Job: keep sweat and splashes (IPX4) out of a sauna's wall keypad, while the user presses eight keys and reads two displays through the part.

Datum: centre of the wooden case's front face, x up the wall, z outward.

- Case: 180 x 88 mm, with fixing screw heads at x = ±79.
- A 3 mm bezel clamps the part; its underside ends at z = 0.8. Its 3 mm screws are at x = -60, 0, 60 and y = ±38.
- Keys: x = 39 and 13 at y = ±22; x = -44 at y = ±7 and ±21. The bezel's holes are 8 mm, the case's 10 mm.
- Each switch's plunger ends at z = -0.1 and closes when pressed to z = -0.35.
- Displays: windows 22 x 28 mm at x = 39 and 13.
- Buzzer: 3 mm hole at x = -27, y = -19, with its own water-repellent mesh.

Air reaches 65 °C. Wet fingers must find the keys by touch. 1,000 a year.

One clear, soft skin can seal, show the displays and move at the keys, so I mould it in silicone, which stands the heat. Common glue doesn't hold silicone; the bezel has to clamp it.

The sheet is 140 x 88 mm and 1 mm thick. The 0.8 mm space under the bezel calls for a squeeze of 0.2 mm, but the screws can't give it, so the seal can't rest on that. At a modulus of about 2 MPa, a squeeze of 20% takes 0.4 MPa, or 4 kN over some 10,000 mm², and far more in so wide a sheet, which has nowhere to bulge. Six 3 mm screws, 12 mm deep in softwood, hold about 0.4 kN each, 2.4 kN in all. So the bezel stops near z = 1, the skin is hardly pressed between the screws, and water can creep under it: with the clamp alone, it misses IPX4. So I bed the skin on the case in a thin line of neutral-cure silicone sealant, which does hold silicone, round its edge and round each of its seven holes, outside the buzzer's mesh and clear of the keys. That closes every way in under the skin without any squeeze. The bezel clamps it while that cures. Six 3.5 mm holes pass the screws, and a 3 mm hole lets the buzzer out.

Eight keys rise 7.5 mm from the sheet. With the bezel on the unsqueezed sheet, its top is at 4 mm and the keys' at 8.5, so they stand 4.5 mm proud. They are 7 mm across at the root, 0.5 mm clear all round in the bezel's holes. The sheet around each key only has to give 0.35 mm.

The back is flat, so the mould parts there. The keys have 2° of draft and a 1 mm rounded top.

The part in FreeCAD (millimetres):

```python
"""Keypad overlay. A clear silicone skin that keeps water out, bedded on the case in a line of silicone sealant. The back of each raised key lies 0.1 above its switch's plunger, and moves 0.35 to close it."""

import math

import FreeCAD as App
import Part
from FreeCAD import Vector

SIDES = (1, -1)  # along y: left, right, as the user sees them
KEYPAD_H = 88
DISPLAY_X = (39, 13)
BUZZER_AT = (-27, -19)
KEYS_AT = [(x, y) for x in DISPLAY_X for y in (22, -22)] + [(-44, y) for y in (21, 7, -7, -21)]  # less and more beside each display; on, front heaters, light, colour
OVERLAY_W = 140
OVERLAY_R = 6
OVERLAY_T = 1
BEZEL_SCREW_PITCH = (60, 76)
BUTTON_D = 7
BUTTON_H = 7.5
SOUND_D = 3

BEZEL_SCREWS = [(i * BEZEL_SCREW_PITCH[0], s * BEZEL_SCREW_PITCH[1] / 2) for i in (-1, 0, 1) for s in SIDES]


def keypad_face(thick):
    plate = Part.makeBox(OVERLAY_W, KEYPAD_H, thick, Vector(-OVERLAY_W / 2, -KEYPAD_H / 2, 0))
    plate = plate.makeFillet(OVERLAY_R, [e for e in plate.Edges if e.BoundBox.ZLength > thick / 2])
    return plate.cut(Part.makeCylinder(SOUND_D / 2, thick, Vector(*BUZZER_AT, 0)))


face = keypad_face(OVERLAY_T)
face = face.cut([Part.makeCylinder(3.5 / 2, OVERLAY_T, Vector(x, y, 0)) for x, y in BEZEL_SCREWS])

key = Part.makeCone(BUTTON_D / 2, BUTTON_D / 2 - BUTTON_H * math.tan(math.radians(2)), BUTTON_H)
key = key.makeFillet(1, [e for e in key.Edges if e.BoundBox.ZMin > BUTTON_H / 2])

result = face.multiFuse([key.translated(Vector(x, y, OVERLAY_T)) for x, y in KEYS_AT]).removeSplitter()
Part.show(result)
```
